A magnetic actuator closes a three-pole circuit breaker by turning a shaft. This lever takes the actuator's pull, passes it to the shaft and works the middle pole directly. Positions are from the shaft's axis, with the breaker open.

- Shaft: 25 mm, with an upright 8 mm cross hole. Neighbouring hubs leave 40 mm to each side.
- Actuator: a hard 10 mm pin in a fork with a 12.6 mm gap, 68 in front and 20 below. It rises 25 in a straight line and pulls with up to 6,200 N.
- Middle pole: two links 13 apart on a 10 mm pin, 50 from the axis and 39° below the horizontal, to the rear. Load: 2,900 N.
- Damper: a 12 mm button 68 in front, its top 31 below. As the breaker opens, the lever strikes it with an estimated 37 J.
- 10,000 operations, greased only.
- 1,200 a year.

The pin moves in a straight line and the lever in an arc, so the pin's distance from the shaft varies from 68 to 70.9 mm. A slot 10.1 mm wide takes this up, with 0.5 mm to spare at each end.

The pin touches the slot's flat side along a line. At 6,200 N that means about 0.418 x √(6,200 x 210,000/(12 x 5)) = 1,950 MPa, so the slot is hardened, and 42CrMo4 allows that. The tip is hardened too. Its 11 mm radius round the pin's open position just meets the damper's button.

The middle pole's crank is part of the same piece, so that pole's load doesn't pass through the hub's pin.

Both arms are 12 mm thick and run between links and fork with little side play. Beside the 40 mm hub the long arm is 31 mm deep: 6,200 x 48/(12 x 31²/6) = 155 MPa.

Two tapered arms on a 24 mm hub would waste much of a solid block. The lever is investment-cast; bore, pin hole and slot are milled in one set-up, which keeps their angles true.

The part in build123d (millimetres):

```python
"""Drive lever. The middle pole's crank, with the arm that the actuator lifts.

The shaft's axis is z; x points to the front and y up."""

from math import acos, atan2, cos, degrees, dist, hypot, radians, sin
from build123d import *

ROD_PIN_Z = 80
SHAFT = (168, 170)
SHAFT_D = 25
PIVOT = (74, 86)
HUB_D = 40
HUB_L = 24
HUB_BORE = SHAFT_D + 0.04
HUB_PIN_D = 8
LEVER_T = 12
PIN_D = 10
PIN_SLOT_W = PIN_D + 0.1
CRANK_R, ROCKER_R, LINK_L = 50, 62, 48
DRIVE_PIN = (236, 150)
ACTUATOR_Y = DRIVE_PIN[0]


def polar(centre, radius, angle):
    return centre[0] + radius * cos(radians(angle)), centre[1] + radius * sin(radians(angle))


def heading(a, b):
    return degrees(atan2(b[1] - a[1], b[0] - a[0]))


ROCKER_ANGLE = heading((0, ROD_PIN_Z), PIVOT)
ROCKER_PIN = polar(PIVOT, ROCKER_R, ROCKER_ANGLE)
CRANK_SPAN = dist(SHAFT, ROCKER_PIN)
CRANK_ANGLE = heading(SHAFT, ROCKER_PIN) - degrees(acos((CRANK_R**2 + CRANK_SPAN**2 - LINK_L**2) / (2 * CRANK_R * CRANK_SPAN)))
CUT = Mode.SUBTRACT


def outline(*corners):
    """A closed sketch through corners (u, v), or (u, v, fillet radius)."""
    area = sum(a[0] * b[1] - b[0] * a[1] for a, b in zip(corners, corners[1:] + corners[:1]))
    with BuildSketch() as sketch:
        Polygon(*[c[:2] for c in (corners if area > 0 else corners[::-1])], align=None)
        for u, v, radius in (c for c in corners if len(c) > 2):
            fillet(sketch.vertices().sort_by_distance((u, v, 0))[0], radius)
    return sketch.sketch


def circles(d, *centres):
    with BuildSketch() as sketch:
        with Locations(*(centres or [(0, 0)])):
            Circle(d / 2)
    return sketch.sketch


def slot(a, b, width):
    with BuildSketch() as sketch:
        with Locations(((a[0] + b[0]) / 2, (a[1] + b[1]) / 2)):
            SlotCenterToCenter(dist(a, b), width, rotation=heading(a, b))
    return sketch.sketch


def arm(hub_r, tip_r, length, angle):
    """A lever's arm: hub and tip circles with their tangents."""
    tip, flank = polar((0, 0), length, angle), degrees(acos((hub_r - tip_r) / length))
    hub_arc = [polar((0, 0), hub_r, angle + a) for a in (flank, 180, -flank)]
    tip_arc = [polar(tip, tip_r, angle + a) for a in (-flank, 0, flank)]
    with BuildSketch() as sketch:
        with BuildLine():
            ThreePointArc(*hub_arc)
            Line(hub_arc[2], tip_arc[0])
            ThreePointArc(*tip_arc)
            Line(tip_arc[2], hub_arc[0])
        make_face()
    return sketch.sketch


def pad(sketch, axis, start, end, mode=Mode.ADD):
    """Extrudes a sketch along an axis. Its u, v are y, z for X; x, z for Y; x, y for Z."""
    plane, way = {"X": (Plane.YZ.offset(start), (1, 0, 0)), "Y": (Plane.XZ.offset(-start), (0, 1, 0)), "Z": (Plane.XY.offset(start), (0, 0, 1))}[axis]
    extrude(plane.location * sketch, amount=end - start, dir=way, mode=mode)


def drill(d, axis, start, end, *centres):
    pad(circles(d, *centres), axis, start, end, CUT)


def turn(sketch, mode=Mode.ADD, place=Location()):
    """Revolves a sketch of (radius, height) about the z axis of place."""
    revolve(place * Plane.XZ.location * sketch, Axis.Z.located(place), mode=mode)


def at(x=0, y=0, z=0, way="+Z", spin=0):
    """A place whose z axis points the given way. Lying down, a piece keeps its y axis upward."""
    z_dir, x_dir = {"+Z": ((0, 0, 1), (1, 0, 0)), "-Z": ((0, 0, -1), (1, 0, 0)), "+X": ((1, 0, 0), (0, 1, 0)),
                    "-X": ((-1, 0, 0), (0, -1, 0)), "+Y": ((0, 1, 0), (-1, 0, 0)), "-Y": ((0, -1, 0), (1, 0, 0))}[way]
    return Plane((x, y, z), x_dir, z_dir).location * Rot(0, 0, spin)


CRANK_ARM = (CRANK_R, CRANK_ANGLE, LEVER_T, 11)  # length, angle, thickness, radius of the tip
DRIVE_ARM = (dist(SHAFT, DRIVE_PIN), heading(SHAFT, DRIVE_PIN), LEVER_T, 11)


def hub():
    turn(outline((0, -HUB_L / 2), (HUB_D / 2, -HUB_L / 2, 1), (HUB_D / 2, HUB_L / 2, 1), (0, HUB_L / 2)), place=at(spin=90))


def blend_into_hub(lever):
    roots = [edge for edge in lever.edges() if all(abs(hypot(*tuple(edge @ k)[:2]) - HUB_D / 2) < 0.01 and abs((edge @ k).Z) < HUB_L / 2 - 1.5 for k in (0, 0.5, 1))]
    fillet(roots, 1.5)


def lever_casting(*arms):
    with BuildPart() as p:
        hub()
        for length, angle, t, tip_r in arms:
            pad(arm(17 if t == LEVER_T else 13, tip_r, length, angle), "Z", -t / 2, t / 2)
        blend_into_hub(p)
    return p.part


def bore_and_pin(casting):
    add(casting)
    drill(HUB_BORE, "Z", -HUB_L, HUB_L)
    drill(HUB_PIN_D, "Y", -HUB_D, HUB_D)


def radial_slot(near, far, angle, width):
    pad(slot(polar((0, 0), near, angle), polar((0, 0), far, angle), width), "Z", -HUB_L, HUB_L, CUT)


casting, (reach, angle) = lever_casting(CRANK_ARM, DRIVE_ARM), DRIVE_ARM[:2]
with BuildPart() as p:
    bore_and_pin(casting)
    drill(PIN_D, "Z", -LEVER_T, LEVER_T, polar((0, 0), *CRANK_ARM[:2]))
    radial_slot(ACTUATOR_Y - SHAFT[0] - 0.5, reach + 0.5, angle, PIN_SLOT_W)

result = p.part
```
